Design the coolant reservoir of a benchtop chiller: water and glycol, -20 to +40 °C, vented, no pressure. At the full mark, about 78 mm above the underside, it must hold at least 2.4 L. Another 0.75 L may drain back from the user's hoses.

Datum: centre of the underside; y rearward.
- Two hose fittings in the floor, spigots 15.8 across, at (-54, 75) and (26, 75).
- Filler neck on top, spigot 39.8, at (14, 41).
- Two level-gauge fittings, spigots 5.8, on the front face, at x 74, heights 54 and 90.

All are spin welded on a flat face; the neck's and the gauge's spigots are 4 long. The reservoir gets 12 mm of foam on every side. With that, the room is 235 wide, 270 deep and 140 high; in its top 19 mm, ledges on the cabinet's sides leave a width of 219. Straps hold it down; filled, it sees knocks of 3 g. 1,500 a year.

Cold glycol, welded fittings and modest numbers point to HDPE, rotationally moulded. The body comes out in one piece without seams, and the mould is cheap enough for 1,500 a year.

Outside it measures 184 x 212 x 108 mm; with foam, 208 x 236 x 132 mm, inside the room given. Walls of 4 mm leave 176 x 204 x 100 mm, or about 3.56 L after the rounded corners. At the full mark the coolant stands 74 mm deep: 2.65 L. The 0.9 L above it takes the hoses' 0.75 L.

Every outside edge has a 12 mm radius, so that the powder melts to an even wall in the corners. The faces between are flat, as the welded flanges need.

Nothing is moulded into the openings. Holes of 16, 6 and 40 mm are drilled afterwards, each 0.2 mm larger than its spigot, so their positions don't depend on shrinkage.

CAD program (FreeCAD, mm):

```python
"""Tank, in the cabinet's coordinates: the origin is on the bench, under the middle of the cabinet's front.

The brief's datum, the centre of the underside, lies at TANK_AT = (4, 169, 344). The axes run the same way.
"""

import FreeCAD as App
import Part
from FreeCAD import Vector

Y = Vector(0, 1, 0)
Z = Vector(0, 0, 1)
DECK = 332  # top of the deck
CAP_AT = (18, 210)
NECK_PILOT = 40
JACKET = 12
TANK, TANK_AT, TANK_WALL, TANK_R = (184, 212, 108), Vector(4, 169, DECK + JACKET), 4, 12
TANK_TOP, TANK_FRONT = TANK_AT.z + TANK[2], TANK_AT.y - TANK[1] / 2
SIGHT_X = 78
SIGHT_Z = (398, 434)
OUTLET, INFLOW = (-50, 244), (30, 244)  # in the reservoir's floor
DIFFUSER_D = 16

# each seat is a point and the way out of the tank
TANK_BARBS = [(Vector(x, y, TANK_AT.z), Z * -1) for x, y in (OUTLET, INFLOW)]
SIGHT_BARBS = [(Vector(SIGHT_X, TANK_FRONT, z), Y * -1) for z in SIGHT_Z]


def pierce(shape, seat, d, reach):
    point, way = seat
    return shape.cut(Part.makeCylinder(d / 2, 2 * reach, point - way * reach, way))


def tank_body(inset=0):
    corner = TANK_AT + Vector(inset - TANK[0] / 2, inset - TANK[1] / 2, inset)
    body = Part.makeBox(*[size - 2 * inset for size in TANK], corner)
    return body.makeFillet(TANK_R - inset, body.Edges)


TANK_HOLES = [(seat, DIFFUSER_D) for seat in TANK_BARBS] + [(seat, 6) for seat in SIGHT_BARBS] + [((Vector(*CAP_AT, TANK_TOP), Z), NECK_PILOT)]

tank = tank_body().cut(tank_body(TANK_WALL))
for seat, d in TANK_HOLES:
    tank = pierce(tank, seat, d, TANK_WALL + 1)

result = tank
Part.show(result)
```
